We need a rear end for a stepper motor, 100,000 a year. It holds the rear bearing and lets the leads out. All heights are from the stator stack's end face, rearwards.

The stack has a 35 mm H6 bore, in which the rotor has only 0.07 mm of air a side, and a 56.4 mm square outline, whose corners are hollowed, with walls 19.1 mm from the axis, to let the M5 mounting screws past. The bearing is 26 mm across and ends at 8 mm. A wave washer of 25.6 mm, fitted at 1.4 mm high, pushes it forwards with up to 50 N; side load is 24 N. The 10 mm shaft ends at 9.5 mm. Windings, a board and its leads fill an octagonal ring, flats 18.7 and 25.7 mm from the axis, up to 8.7 mm high. Four 1.6 mm leads leave on the −x side, 2.4 mm apart, at 8 mm, through a rubber seal. Four M3 clamping screws come through at x ±15.8, y ±25.4 mm, ending at 6 mm.

I cast this cap in A380 aluminium, paint it, and turn and tap it. The rotor's gap decides the turned part: a 34.99 mm spigot enters the stack's bore, and the bearing pocket is cut in the same chucking. Its floor lies at 9.4 mm, which is the bearing's end plus the fitted washer.

The cavity is 10.8 mm deep, 2.1 mm more than the leads need, and the cap ends at 12.5 mm, so 1.7 mm of floor remains. With its 1.5 mm spigot it is 14 mm long in all. The M3 threads run through solid metal outside the cavity. The screws reach 6 mm into them, two diameters, which suits aluminium.

The lead notch is 11 mm wide at the cavity's floor and widens by 2.5° a side towards the stack. It is open there, so the die forms it without a slide, and the stack closes it. An 11 mm hole stays open behind the shaft, so only the bearing's shield keeps dust out there.

The part in CadQuery (millimetres):

```python
"""Rear cap."""

import math
import cadquery as cq

FRAME = 56.4
REAR_L = 12.5
HOLLOW, HOLLOW_R, SHOULDER_R = 19.1, 4.4, 2.5  # corner hollows, for M5 cap heads: wall from the axis, inner and outer radius
TIE_X, TIE_Y = 15.8, 25.4
TIE_D = 3
POLES = 8
BORE = 35
BEARING_D = 26
REAR_SEAT = 9.4
RELIEF_D, RELIEF_DEPTH = 20, 0.8  # clears the inner ring
SHAFT_HOLE = 11
SPIGOT_D, SPIGOT_H, SPIGOT_RELIEF, LEAD_IN = BORE - 0.01, 1.5, 0.6, 0.3
STOCK = 0.4
DRAFT = 2
CORE_DRAFT = 2.5
ROOT_R = 0.8
CAVITY = 26.2
REAR_CAVITY = 10.8
NOTCH_W = 11
POLE_PITCH = 360 / POLES
TIES = [(x * TIE_X, y * TIE_Y) for x in (-1, 1) for y in (-1, 1)]


def body_outline(size):
    """The square with hollow corners that stack and caps share."""
    inner = HOLLOW + 1
    return (
        cq.Sketch()
        .rect(size, 2 * HOLLOW)
        .rect(2 * HOLLOW, size)
        .clean()
        .vertices(cq.selectors.BoxSelector((-inner, -inner, -1), (inner, inner, 1)))
        .fillet(HOLLOW_R)
        .reset()
        .vertices(">X or <X or >Y or <Y")
        .fillet(SHOULDER_R)
        .reset()
    )


def octagon(flat, radius):
    """An octagon whose sides lie square to the poles, `flat` from the axis."""
    corner = flat / math.cos(math.radians(POLE_PITCH / 2))
    return cq.Sketch().regularPolygon(corner, POLES, POLE_PITCH / 2).vertices().fillet(radius).reset()


def drafted(outline, start, end, angle):
    """A prism from z = start to z = end that narrows by `angle` on its way."""
    return cq.Workplane("XY", origin=(0, 0, start)).placeSketch(outline).extrude(end - start, taper=angle)


def turned(points):
    """A profile of (radius, z) points, revolved about the z axis."""
    return cq.Workplane("XZ").polyline(points).close().revolve(360, (0, 0, 0), (0, 1, 0))


def cap_casting(blank, cavity_depth, seat, length):
    """Cores a cap's blank and adds the bearing boss. z = 0 seats on the stack, +z points away from it."""
    tip, lean = -SPIGOT_H, math.tan(math.radians(CORE_DRAFT))
    boss, pocket, floor = SPIGOT_D / 2 + STOCK, BEARING_D / 2 - 0.75 * STOCK, seat - STOCK
    boss_cone = turned([(0, tip), (boss, tip), (boss + (cavity_depth - tip) * lean, cavity_depth), (0, cavity_depth)])
    bore = turned([
        (0, tip), (pocket, tip), (pocket - (floor - tip) * lean, floor), (RELIEF_D / 2 + 0.5, floor),
        (RELIEF_D / 2, seat + RELIEF_DEPTH), (SHAFT_HOLE / 2 + 0.2, seat + RELIEF_DEPTH),
        (SHAFT_HOLE / 2, length), (0, length),
    ])
    return (
        blank
        .cut(drafted(octagon(CAVITY, 2), -STOCK, cavity_depth, CORE_DRAFT))
        .union(boss_cone)
        .edges(cq.selectors.BoxSelector((-FRAME, -FRAME, cavity_depth - 0.01), (FRAME, FRAME, cavity_depth + 0.01)))
        .fillet(ROOT_R)
        .cut(bore)
    )


def rear_blank():
    return drafted(body_outline(FRAME), -STOCK, REAR_L, DRAFT).faces(">Z").edges().fillet(ROOT_R)


def rear_casting():
    lead_notch = notch(-FRAME / 2, -STOCK, REAR_CAVITY).extrude(FRAME / 2 - CAVITY + 2)
    return cap_casting(rear_blank(), REAR_CAVITY, REAR_SEAT, REAR_L).cut(lead_notch)


def notch(x, start, end):
    """The lead notch's section at x, from z = start to end"""
    side = [(NOTCH_W / 2 + (REAR_CAVITY - z) * math.tan(math.radians(CORE_DRAFT)), z) for z in (start, end)]
    return (
        cq.Workplane("YZ", origin=(x, 0, 0))
        .polyline(side + [(-y, z) for y, z in reversed(side)])
        .close()
    )


def turned_seats(seat):
    """What the lathe takes from a cap's inner side: end face, spigot and bearing pocket."""
    spigot, pocket, tip = SPIGOT_D / 2, BEARING_D / 2, -SPIGOT_H
    return turned([
        (0, tip - 1), (FRAME, tip - 1), (FRAME, 0), (CAVITY - 1, 0), (CAVITY - 1, SPIGOT_RELIEF),
        (spigot, SPIGOT_RELIEF), (spigot, tip + LEAD_IN), (spigot - LEAD_IN, tip),
        (pocket + LEAD_IN, tip), (pocket, tip + LEAD_IN), (pocket, seat), (0, seat),
    ])


tie_holes = (
    cq.Workplane("XY", origin=(0, 0, -SPIGOT_H))
    .pushPoints(TIES)
    .circle(TIE_D / 2)  # tapped M3
    .extrude(SPIGOT_H + REAR_L + 1)
)

result = rear_casting().cut(turned_seats(REAR_SEAT)).cut(tie_holes)
```
